Needed: the driving gear on the motor that rolls a robot's forearm, 200 a year.

- It sits on a 14 mm motor shaft, 30 mm long, with a 5 mm key from 10 to 26 mm. All lengths run from the motor's mounting face, where a pilot stands out by 3 mm.
- It drives a wheel of 60 teeth, module 1, 20° pressure angle, at 50 mm centres. The wheel's teeth lie from 19 to 27 mm.
- The motor is fitted with the gear already on it, through a 44 mm bore.
- Peak torque 1.9 N m, in both directions; 4,300 rpm.
- Grease all round. The gear must not wander along the shaft.

Centres of 50 mm leave 2 x 50 - 60 = 40 teeth. Over the tips that is 42 mm, which passes the 44 mm bore with 1 mm to spare all round.

The teeth cover the wheel's full 8 mm. The load is light: 1.9 N m at 20 mm radius is 95 N, some 30 MPa at the tooth root. Wear at 4,300 rpm matters more, so the steel is 16MnCr5 with case-hardened teeth.

A 28 mm hub runs back from the teeth to 8 mm, 5 mm clear of the pilot. The bore so covers the whole key, and 4.7 mm of wall remains over the keyway. The key takes the torque. An M4 set screw in the hub, a quarter turn from it, stops the pinion from wandering.

The blank is turned, hobbed and broached, and the bore is ground after hardening.

The part in FreeCAD (millimetres):

```python
"""Roll pinion."""

import math
import FreeCAD as App
import Part
from FreeCAD import Vector

LEAD = 0.5  # lead-in chamfer
BACKLASH = 0.1

# The motor's shaft and key
shaft = 14
key = 5
KEYWAY = 2.3  # DIN 6885: depth in the hub

# A pinion keyed on a motor's shaft; lengths run from the motor's flange.
ROLL_MODULE = 1
ROLL_PINION = 40
hub = 28
start = 8
face = (19, 27)
screw = 4


def teeth(module, count):
    """The outline of a 20 degree involute gear, with a tooth on +x."""
    pitch = module * count / 2
    base, tip, root = pitch * math.cos(math.radians(20)), pitch + module, pitch - 1.25 * module

    def involute(r):
        angle = math.acos(min(base / r, 1))
        return math.tan(angle) - angle

    def flank(r, k, side):
        angle = 2 * math.pi * k / count + side * ((math.pi * module - 2 * BACKLASH) / (4 * pitch) + involute(pitch) - involute(r))
        return Vector(r * math.cos(angle), r * math.sin(angle), 0)

    foot, edges = max(base, root), []
    for k in range(count):
        if foot > root:
            edges.append(Part.LineSegment(flank(root, k, -1), flank(foot, k, -1)).toShape())
        edges.append(Part.Arc(*(flank(r, k, -1) for r in (foot, (foot + tip) / 2, tip))).toShape())
        edges.append(Part.Arc(*(flank(tip, k, side) for side in (-1, 0, 1))).toShape())
        edges.append(Part.Arc(*(flank(r, k, 1) for r in (tip, (foot + tip) / 2, foot))).toShape())
        if foot > root:
            edges.append(Part.LineSegment(flank(foot, k, 1), flank(root, k, 1)).toShape())
        edges.append(Part.Arc(flank(root, k, 1), flank(root, k + 0.5, 0), flank(root, k + 1, -1)).toShape())
    return Part.Face(Part.Wire(edges))


toothed = teeth(ROLL_MODULE, ROLL_PINION).extrude(Vector(0, 0, face[1] - face[0]))
toothed.translate(Vector(0, 0, face[0]))
part = toothed.fuse(Part.makeCylinder(hub / 2, face[0] - start, Vector(0, 0, start))).removeSplitter()
part = part.cut(Part.makeCylinder(shaft / 2, face[1], Vector(0, 0, start - 1)))

# Both ends of the bore and the free end of the hub; the only other full circle is where the hub meets the teeth
ends = [e for e in part.Edges if e.isClosed() and abs(e.CenterOfMass.z - face[0]) > 1]
part = part.makeChamfer(LEAD, ends)

# The hub's keyway, on +x
part = part.cut(Part.makeBox(shaft / 2 + KEYWAY, key, face[1] + 1, Vector(0, -key / 2, 0)))

# The set screw meets the shaft a quarter turn from the key
part = part.cut(Part.makeCylinder(screw / 2, hub + 2, Vector(0, shaft / 2 - 2, (start + face[0]) / 2), Vector(0, 1, 0)))

result = part
Part.show(result)
```
